- Tells three inductive switches where a robot's shoulder stands. It turns with the shoulder shaft through 200°.
- Shaft end: M6 thread on the axis and two 3 mm dowels standing 2.8 mm proud, 6.2 mm off axis at 0° and 150° from the arm's direction.
- Switches: M8, looking up, 40 mm from the axis. With the arm at the start of travel they stand at 1° (overrun), 37° (home) and 243° (overrun), counter-clockwise from the arm, as is the travel.
- They sense steel only, within 2 mm.
- An overrun switch must trip 6° past its end and stay tripped to 20° past. Inside the travel it must see nothing.
- Home needs one clear edge early in the travel.
- Keep within 46 mm of the axis: a motor stands beside it.
- 400 a year, dry air.

One lobe can serve all three switches. I centre it 22° from the arm and make it 30° wide, so at the start of travel it spans 7° to 37°. Its edges reach the overrun switches exactly 6° past either end, and it stays over them until 36° past. It leaves the home switch 30° into the travel, which gives the clear edge. But at the start of travel its other edge stands right over that switch's centre, so there the switch may read either way, and just past the start it reads as if the arm were far along. The overrun switches fix both edges, so no other lobe cures this. I therefore ask the switch bracket's designer to move the home switch's hole from 37° to 31°, 4.2 mm along its circle: the lobe then covers its whole face at the start, stays over its centre back to where the overrun switch trips, and leaves it 24° into the travel. The hole is then 20.7 mm from that of the overrun switch at 1°, which leaves room for their 13 mm nuts. The cam is the same for either place, but with the switch at 37° it doesn't give home its one clear edge.

At the ends of travel the lobe's edge is 6° from a switch's centre, while the 8 mm face covers 5.7° each way, so the lobe just clears it. The lobe reaches 45 mm out, past the face's outer edge at 44 mm, and the rest is a 38 mm disc.

It is laser-cut from 3 mm DC01, which the switches can sense, and zinc-plated. The thickness just covers the dowels, so the screw's washer clamps the cam and not the pins. The reamed 3.03 mm dowel holes set its angle. Turned over it would still fit, so home is checked after assembly.

The model, in build123d:

```python
"""Switch cam. The origin is on the shaft's axis at the robot's floor level, x along the arm and z up; the shaft's end faces down at z = 326, and the cam lies under it."""

import math
from collections import namedtuple
from build123d import *

Holes = namedtuple("Holes", "name spots way d depth thread counterbore sink ream", defaults=(None, None, 0, 0))
Round = namedtuple("Round", "start outside inside reliefs threads ramp", defaults=((), (), (), None))
Bearing = namedtuple("Bearing", "bore outside width")
Reducer = namedtuple("Reducer", "ring_d ring_z ring_width ring_pilot ring_pcd ring_bolt ring_bolts cup_d cup_z boss_d boss spigot cup_pcd cup_bolt clamp wave_width")
DOWN = (0, 0, -1)
CLEAR = {3: 3.4, 4: 4.5, 5: 5.5, 6: 6.6, 8: 9, 10: 11, 12: 13.5}


def polar(r, angle, *z):
    return (r * math.cos(math.radians(angle)), r * math.sin(math.radians(angle)), *z)


SHOULDER_HOME = 170
DRIVE = 0.03
SLIDE = 0.02
SHOULDER_GEAR = Reducer(ring_d=110, ring_z=676, ring_width=20, ring_pilot=90, ring_pcd=100, ring_bolt=5, ring_bolts=12,
                        cup_d=82, cup_z=628, boss_d=52, boss=7, spigot=26, cup_pcd=40, cup_bolt=8, clamp=3, wave_width=14)
B32009 = Bearing(45, 75, 20)
B32005 = Bearing(25, 47, 15)
SHOULDER_UPPER = 591
SHOULDER_LOWER = 339
SHOULDER_SEAL = Bearing(45, 60, 7)
SEAL_LAND, SEAL_RAMP = 0.2, (4, 18)  # a land is this much under size, so that the cone passes it; its DIN 3760 lead-in, on the diameter and in degrees
KMK4 = (20, 1, 32, 9)
LINK_TOP = 573
ROOT_HUB_BOTTOM = 442
ROOT_SEAT = 40
ROOT_LEDGE = ROOT_HUB_BOTTOM + 2


def joint_shaft_shape(start, below, lower, ledge, link_seat, link_top, seal, upper, bearing, gear):
    """Up from the nut: a sliding seat for all that the nut clamps, the link's seat, the seal's land, the cone's seat, and the flange for the cup."""
    steps = [*below, (KMK4[0], lower + 2), (B32005.bore - SLIDE, ledge), (link_seat - SLIDE, link_top + 1), (seal.bore - SEAL_LAND, upper - 1),
             (bearing.bore + DRIVE, upper + bearing.width), (gear.boss_d + 2, gear.cup_z), (gear.spigot - SLIDE, gear.cup_z + 3)]
    return Round(start, steps, (), [(18.4, lower, lower + 2)], [(*KMK4[:2], below[-1][1] if below else start, lower)], (len(below) + 3, seal.bore - SEAL_RAMP[0], SEAL_RAMP[1]))


SHOULDER_SHAFT = joint_shaft_shape(326, [], SHOULDER_LOWER, ROOT_LEDGE, ROOT_SEAT, LINK_TOP, SHOULDER_SEAL, SHOULDER_UPPER, B32009, SHOULDER_GEAR)
CAM_T = 3
CAM_D = 38
CAM_LOBE_R = 45
CAM_LOBE = 30
CAM_HOME = 192
CAM_PIN, CAM_PIN_SPOTS = (3, 8), [polar(6.2, a, SHOULDER_SHAFT.start) for a in (0, 150)]
CAM_PIN_HOLES = Holes("cam dowels", CAM_PIN_SPOTS, DOWN, CAM_PIN[0] - 0.2, CAM_T + 2, ream=CAM_PIN[0] + 0.03)
CUT = Mode.SUBTRACT


def spun(points):
    return Solid.revolve(Face(Wire.make_polygon([(r, 0, z) for r, z in points])), 360, Axis.Z)


def plan(points, radius=0):
    """A polygon; a corner (x, y, r) is rounded by its own r, the others by radius."""
    with BuildSketch() as sketch:
        Polygon(*[p[:2] for p in points], align=None)
        for p in points:
            if r := p[2] if len(p) > 2 else radius:
                fillet(sketch.vertices().sort_by_distance((*p[:2], 0))[0], r)
    face = sketch.face()
    return face if face.normal_at().Z > 0 else -face


def drill(*kinds):
    for holes in kinds:
        r = holes.d / 2
        points = [(0, holes.depth + 0.3 * holes.d), (r, holes.depth)]
        if holes.ream:
            points += [(holes.ream / 2, holes.depth), (holes.ream / 2, 0)]
        elif holes.thread:
            major, _, length = holes.thread
            points += [(r, length), (major / 2, length), *([(major / 2, (holes.sink - major) / 2), (holes.sink / 2, 0)] if holes.sink else [(major / 2, 0)])]
        elif holes.counterbore:
            points += [(r, holes.counterbore[1]), (holes.counterbore[0] / 2, holes.counterbore[1]), (holes.counterbore[0] / 2, 0)]
        else:
            points += [(r, holes.sink / 2 - r), (holes.sink / 2, 0)] if holes.sink else [(r, 0)]
        tool = spun(points + [(points[-1][0], -0.4), (0, -0.4)])
        add([tool.moved(Plane(spot, z_dir=holes.way).location) for spot in holes.spots], mode=CUT)


lobe = CAM_HOME - SHOULDER_HOME
with BuildPart() as cam:
    with BuildSketch(Plane.XY.offset(SHOULDER_SHAFT.start - CAM_T)):
        Circle(CAM_LOBE_R)
        add(plan([(0, 0), polar(2 * CAM_LOBE_R, lobe - CAM_LOBE / 2), polar(2 * CAM_LOBE_R, lobe + CAM_LOBE / 2)]), mode=Mode.INTERSECT)
        Circle(CAM_D / 2)
        Circle(CLEAR[6] / 2, mode=CUT)
    extrude(amount=CAM_T)
    drill(CAM_PIN_HOLES)

result = cam.part
```
